Closing a centrifuge's case from below, this piece carries the upper case, lets cooling air in to a 10 W motor and stands on four stick-on feet, 10 mm wide and 2 mm high, at (±62, ±62). Measured from the rotor axis at bench level (x forward, z up, mm), the upper case is 158.6 square with a 2.5 wall that ends at z 22.5, except at an air outlet at y 79, x -61 to 15, and has screw bosses at (±40, ±61) that end at z 53 and take 2.9 x 9.5 screws with 5.5 heads, driven from below; the motor's tags reach down to z 11.2, and a 5.4 wide latch spring, lying along x at z 44.5 from x 58.2, has a seat that is open underneath and must be closed. It is wiped with ethanol, encloses low-voltage wiring, and 3,000 are made a year.

The screw bosses end 53 mm above the bench, far beyond a 9.5 mm screw. Four hollow pillars therefore rise to them, each with a 2 mm floor at its top, so the screw head sits deep inside and 7.5 mm of thread enters the boss. The pillars are cored from below and keep walls of about 1.7 mm.

Eight ribs, 1.6 mm thick, each have a finger that stands 4 mm higher. Seven carry the upper case's wall and locate it from inside; the eighth stands in the air outlet. A cross-shaped rib at x 61.8 ends 0.3 mm under the latch spring and shuts its seat.

Air enters through 18 slots, 2.5 mm wide, directly below the motor, and the feet hold them off the bench. They lie in the floor, so the mould forms them without slides. ABS V0 is chosen because the piece encloses wiring.

The model, in build123d:

```python
"""Base."""

from math import radians, tan
from build123d import *

WALL, DRAFT, CORNER = 2.5, 0.6, 5
FOOT_H = 2
PLINTH, BAND, BAND_Z, SEAM, BAND_ROUND = 144, 159.6, 11, 22.5, 0.8
RIB_AT, RIB_T = 23, 1.6
VENTS, VENT_PITCH, VENT_L, VENT_W = 9, 6, 44, 2.5  # under the motor
CASE_SCREWS = [(x, y) for x in (-40, 40) for y in (-61, 61)]
PILLAR_TOP = 53
PILLAR_FLOOR = 2
BODY = 158.6
LATCH_X = 71.2
SPRING_Z = 44.5
SPRING_D = 5.4
SPRING_L = 13
SPRING_X = LATCH_X - SPRING_L


def boss(x, y, root, tip, d, draft=DRAFT):
    """A drafted upright boss or core pin, d across at its root."""
    h = abs(tip - root)
    return Solid.make_cone(d / 2, d / 2 - h * tan(radians(draft)), h, Plane((x, y, root), z_dir=(0, 0, tip - root)))


def rib(x, y, root, tip, dx, dy, draft=DRAFT):
    """A drafted upright rib or core blade, dx by dy at its root."""
    plane = Plane((x, y, root), x_dir=(1, 0, 0), z_dir=(0, 0, tip - root))
    return Solid.extrude_taper(Face.make_rect(dx, dy, plane), (0, 0, tip - root), draft)


def base_form(inset):
    """The base's outside, or with inset its hollow."""
    with BuildPart() as form:
        with BuildSketch(-Plane.XY.offset(SEAM)):
            RectangleRounded(BAND - 2 * inset, BAND - 2 * inset, CORNER + 0.5 - inset)
        extrude(amount=SEAM - BAND_Z - inset, taper=DRAFT)
        fillet(form.edges().group_by(Axis.Z)[0], 0.6 if inset else 1.5)
        with BuildSketch(-Plane.XY.offset(BAND_Z + inset)):
            RectangleRounded(PLINTH - 2 * inset, PLINTH - 2 * inset, CORNER + 1 - inset)
        extrude(amount=BAND_Z - FOOT_H, taper=3)
        fillet(form.edges().group_by(Axis.Z)[0], 0.6 if inset else 2)
    return form.part


step, inner = BAND_Z + WALL - 0.5, BODY / 2 - WALL
with BuildPart() as base:
    add(base_form(0))
    fillet(base.edges().group_by(Axis.Z)[-1], BAND_ROUND)
    add(base_form(WALL), mode=Mode.SUBTRACT)
    with PolarLocations(0, 4):  # ribs that carry the body's wall, with fingers that locate it
        for y in (-RIB_AT, RIB_AT):
            add(rib(inner - 1.4, y, step, SEAM, 6, RIB_T))
            add(rib(inner - 2.1, y, SEAM - 1, SEAM + 4, 3.8, RIB_T - 0.3))
    for size in ((7, RIB_T + 0.3), (RIB_T + 0.3, 5)):  # shuts the latch spring's seat from below
        add(rib(SPRING_X + 3.6, 0, FOOT_H + 1, SPRING_Z - SPRING_D / 2 - 0.3, *size))
    for x, y in CASE_SCREWS:
        add(boss(x, y, FOOT_H + 1, PILLAR_TOP, 10.6))
        add(boss(x, y, FOOT_H, PILLAR_TOP - PILLAR_FLOOR, 7.2), mode=Mode.SUBTRACT)
        add(boss(x, y, PILLAR_TOP - PILLAR_FLOOR, PILLAR_TOP, 3.3), mode=Mode.SUBTRACT)
    with BuildSketch(Plane.XY.offset(FOOT_H)):
        with GridLocations(VENT_PITCH, VENT_L / 2 + 6, VENTS, 2):
            SlotOverall(VENT_L / 2, VENT_W, rotation=90)
    extrude(amount=WALL, mode=Mode.SUBTRACT)

result = base.part
```
